- Holds an end-of-travel switch for a hoist carriage on a steel column; one at each end of the travel.
- Switch: M18 x 1 threaded barrel, flush type, locked by a nut 24 mm across flats. It is screwed in or out to set a 4 mm sensing gap.
- Datum: the barrel's axis, horizontal and parallel to the column's face.
- The column's face lies 50 mm to one side.
- The carriage wall passes 20 mm to the other side, and can wander 1.5 mm closer.
- Load: the switch's weight, tugs on its lead and vibration.
- 120 a year.

The tight side is the carriage. The bracket ends 16 mm from the barrel's axis, which leaves 4 mm to the passing wall and 2.5 mm when the carriage wanders. That still gives 7 mm of steel round the 18 mm thread, and the lock nut's corners stay inside the edge.

I make it from 8 mm mild steel plate, laser cut, then tapped M18 x 1. Eight turns of thread hold the barrel and let its gap be set by turning, with only one nut to lock it.

From 40 mm wide at the switch the plate spreads to 90 mm at the column. The long edge is welded there and resists a tug on the lead. The plate is flat and symmetrical, so the same piece serves both ends of the travel.

The model, in FreeCAD:

```python
"""Short sensor bracket, drawn lying flat: the barrel's axis, horizontal in use, is Z here, and the column's face lies at Y = 50."""

import FreeCAD as App
import Part
from FreeCAD import Vector

SENSOR_D = 18
HOIST_SWITCH_OUT = 50
T = 8

outline = Part.makePolygon([
    Vector(-20, -16, 0),
    Vector(20, -16, 0),
    Vector(45, HOIST_SWITCH_OUT, 0),
    Vector(-45, HOIST_SWITCH_OUT, 0),
    Vector(-20, -16, 0),
])
plate = Part.Face(outline).extrude(Vector(0, 0, T))
tapped = Part.makeCylinder(SENSOR_D / 2, T)

result = plate.cut(tapped)
Part.show(result)
```
